Two identical plates stand in the ends of a motor housing, each carrying a drive arm. Datum: centre of the housing's round back; y forward, z up.

1. Shaft axis (10.16, −8.72): arm pilot 10.4 mm.
2. Motor axis (−0.81, 1.51): 12 mm pilot; four M2 screws on a 17 mm circle, 45° off the line through both axes. Two M2.5 arm screws, 8.8 mm either side, square to that line.
3. Sensor screw: M2 at (14.14, 2.89).
4. Shells, outside: back radius 16; front y 22.5, leaning 1.5°; bottom z −17; crown radius 55 about (3, −38.2); corners 3 top front, 6 bottom front, 7 bottom rear. Wall 2, with an inner groove 0.9 deep, 2.34 wide at z 0 and narrowing to 2.04 at top and bottom. The floor is cut away where the plate passes, from y −12.5 to 20.2 and up to z −10.
5. Stands on a foot at z −17, on y −9 to 17.5; M2 screws from below at y −6 and 15.5.
6. Load: 21 N upward at y 118.
7. 2,000 a year.

The plate must take the arm's load to the foot without leaning on the shells, so it is metal and reaches down to a flat sole at z −17. About the sole's rear edge the lift gives 21 x 127 = 2,670 N mm. The front screw, 24.5 mm away, holds 109 N, some 53 MPa in an M2 thread.

It is 4 mm thick, which gives the sole room for M2 threads. Half of that thickness stands out as a 2 mm tongue in the shells' groove; the other half clears the wall by 0.1 mm. The shells are located but not loaded.

One piece serves both ends, so it has the motor's and the sensor's holes alike. The motor screws are countersunk, because the arm lies on that face. Between the 12 and 10.5 mm bores 3.75 mm of metal remains.

Outline, tongue and all face holes are milled from one side in one clamping, which keeps the two axes true to each other. The sole is then drilled and tapped in a jig, and the plate anodised.

The model, in CadQuery:

```python
"""End plate. X is the brief's y and Y its z, from the same datum; Z runs through the thickness, from the countersunk face."""

import math
from itertools import accumulate
import cadquery as cq

LEFT, RIGHT = -1, 1
LOOSE = 0.1  # play where a moulded or drawn face slides on
HINGE = (0, 50)  # y and z of the knuckle axis, at the arm's far end, from the hand's origin
ARM_HEADING = 137  # the fixed arms, from the knuckle axis to the housing
MOTOR_PINION, TRANSFER_WHEEL = (0.5, 18), (0.5, 42)
DRIVE_PINION, ARM_IDLER, OUTPUT_GEAR = (0.8, 20), (0.8, 25), (0.8, 35)
ARM_TRAIN = (OUTPUT_GEAR, ARM_IDLER, ARM_IDLER, DRIVE_PINION)


def stations(train):
    """Where the gears of a straight train stand, from its first."""
    return [0, *accumulate(a[0] * (a[1] + b[1]) / 2 for a, b in zip(train, train[1:]))]


ARM_STATIONS = stations(ARM_TRAIN)
SHAFT_AT = ARM_STATIONS[-1]
MOTOR_AT = SHAFT_AT + stations((TRANSFER_WHEEL, MOTOR_PINION))[-1]
ARM_SCREWS = [(MOTOR_AT, 8.8), (MOTOR_AT, -8.8)]
PILOT_D = 10.5
M2_PASS_D = 2.2
M2_SUNK_D = 4.5
HOUSING = (-55.5, 101)  # y and z of the brief's datum, from the hand's origin
BARREL_R = 16
FRONT = 22.5
BOTTOM = -17
WALL = 2
CROWN_CENTRE, CROWN_R, LEAN = (3, -38.2), 55, 1.5
CORNER_RADII = {"top front": 3, "bottom front": 6, "bottom rear": 7}
GROOVE_INSET = 1.1
PLATE_T, TONGUE_T, PLATE_GAP = 4, 2, 0.1
MOTOR_BOSS_D = 12
MOTOR_PCD = 17
SENSOR_EAR = (5, -11.2)  # from the cross shaft, along and across the arm
SOLE, SOLE_SCREW_Y, SOLE_THREAD_L, SOLE_DRILL_L = (-9, 17.5), (-6, 15.5), 3.8, 4.9  # each plate stands on the foot, so that the shells carry no working load


def along(point, heading, distance, across=0):
    a = math.radians(heading)
    return point[0] + distance * math.cos(a) - across * math.sin(a), point[1] + distance * math.sin(a) + across * math.cos(a)


def ring_of(count, radius, start=0):
    return [along((0, 0), start + k * 360 / count, radius) for k in range(count)]


def in_housing(station, across=0):
    """A point of the fixed arm, as y and z of the housing."""
    y, z = along(HINGE, ARM_HEADING, station, across)
    return y - HOUSING[0], z - HOUSING[1]


def leaning(height):
    return abs(height) * math.tan(math.radians(LEAN))


SENSOR_SCREW = in_housing(SHAFT_AT + SENSOR_EAR[0], SENSOR_EAR[1])
MOTOR_SCREWS = [in_housing(MOTOR_AT + s, t) for s, t in ring_of(4, MOTOR_PCD / 2, 45)]


def heading_to(start, end):
    return math.degrees(math.atan2(end[1] - start[1], end[0] - start[0]))


def tangent_heading(point, centre, radius, way):
    """Where a straight from the point meets the arc, on one side or the other, as a heading from the arc's centre."""
    return heading_to(centre, point) + way * math.degrees(math.acos(radius / math.dist(centre, point)))


def arc_points(centre, radius, start, end):
    """The middle and the end of an arc between two headings."""
    return along(centre, (start + end) / 2, radius), along(centre, end, radius)


def plate_outline(inset, height):
    """The housing's section without its step, which a cutter can't follow, and drawn down to a sole."""
    front, rear, barrel, crown = FRONT - inset, inset - BARREL_R, BARREL_R - inset, CROWN_R - inset
    top_r, front_r, rear_r = (CORNER_RADII[name] - inset for name in ("top front", "bottom front", "bottom rear"))
    lean = math.radians(LEAN)
    rear_sole, front_sole = [(y, BOTTOM) for y in SOLE]

    # the crown, from the flat top to the top front corner
    crown_start = (CROWN_CENTRE[0] + math.sqrt(crown**2 - (barrel - CROWN_CENTRE[1]) ** 2), barrel)
    reach = (front - CROWN_CENTRE[0]) * math.cos(lean) - CROWN_CENTRE[1] * math.sin(lean) - top_r
    top_centre = along(CROWN_CENTRE, LEAN, reach, math.sqrt((crown - top_r) ** 2 - reach**2))
    crown_end = heading_to(CROWN_CENTRE, top_centre)

    # the bottom corners, each up to where the sole's flank touches it
    front_y, rear_y = BOTTOM + inset + front_r, BOTTOM + inset + rear_r
    front_centre = (front - leaning(front_y) - front_r / math.cos(lean), front_y)
    rear_centre = (rear + leaning(rear_y) + rear_r / math.cos(lean), rear_y)
    front_touch = tangent_heading(front_sole, front_centre, front_r, RIGHT)
    rear_touch = tangent_heading(rear_sole, rear_centre, rear_r, LEFT)

    return (
        cq.Workplane("XY", origin=(0, 0, height))
        .moveTo(rear, 0)
        .threePointArc(*arc_points((0, 0), barrel, 180, 90))
        .lineTo(*crown_start)
        .threePointArc(*arc_points(CROWN_CENTRE, crown, heading_to(CROWN_CENTRE, crown_start), crown_end))
        .threePointArc(*arc_points(top_centre, top_r, crown_end, LEAN))
        .lineTo(front, 0)
        .lineTo(*along(front_centre, -LEAN, front_r))
        .threePointArc(*arc_points(front_centre, front_r, -LEAN, front_touch))
        .lineTo(*front_sole)
        .lineTo(*rear_sole)
        .lineTo(*along(rear_centre, rear_touch, rear_r))
        .threePointArc(*arc_points(rear_centre, rear_r, rear_touch, LEAN - 180))
        .close()
    )


plate = plate_outline(WALL + PLATE_GAP, 0).extrude(PLATE_T - TONGUE_T)
plate = plate.union(plate_outline(GROOVE_INSET + LOOSE / 2, PLATE_T - TONGUE_T).extrude(TONGUE_T))

plate = (
    plate.copyWorkplane(cq.Workplane("XY", origin=(0, 0, PLATE_T)))
    .pushPoints([in_housing(SHAFT_AT)])
    .hole(PILOT_D)
    .pushPoints([in_housing(MOTOR_AT)])
    .hole(MOTOR_BOSS_D)
    .pushPoints([in_housing(*p) for p in ARM_SCREWS])
    .hole(2.5)
    .pushPoints([SENSOR_SCREW])
    .hole(2)
)

# countersunk from the underside; the YX plane looks down and takes z before y
plate = (
    plate.copyWorkplane(cq.Workplane("YX"))
    .pushPoints([(z, y) for y, z in MOTOR_SCREWS])
    .cskHole(M2_PASS_D, M2_SUNK_D, 90)
)

sole_screws = [(y, 0) for y in SOLE_SCREW_Y]
plate = (
    plate.copyWorkplane(cq.Workplane("XZ", origin=(0, BOTTOM, PLATE_T / 2)))
    .pushPoints(sole_screws)
    .hole(2, SOLE_THREAD_L)
    .pushPoints(sole_screws)
    .hole(1.6, SOLE_DRILL_L)
)

result = plate
```
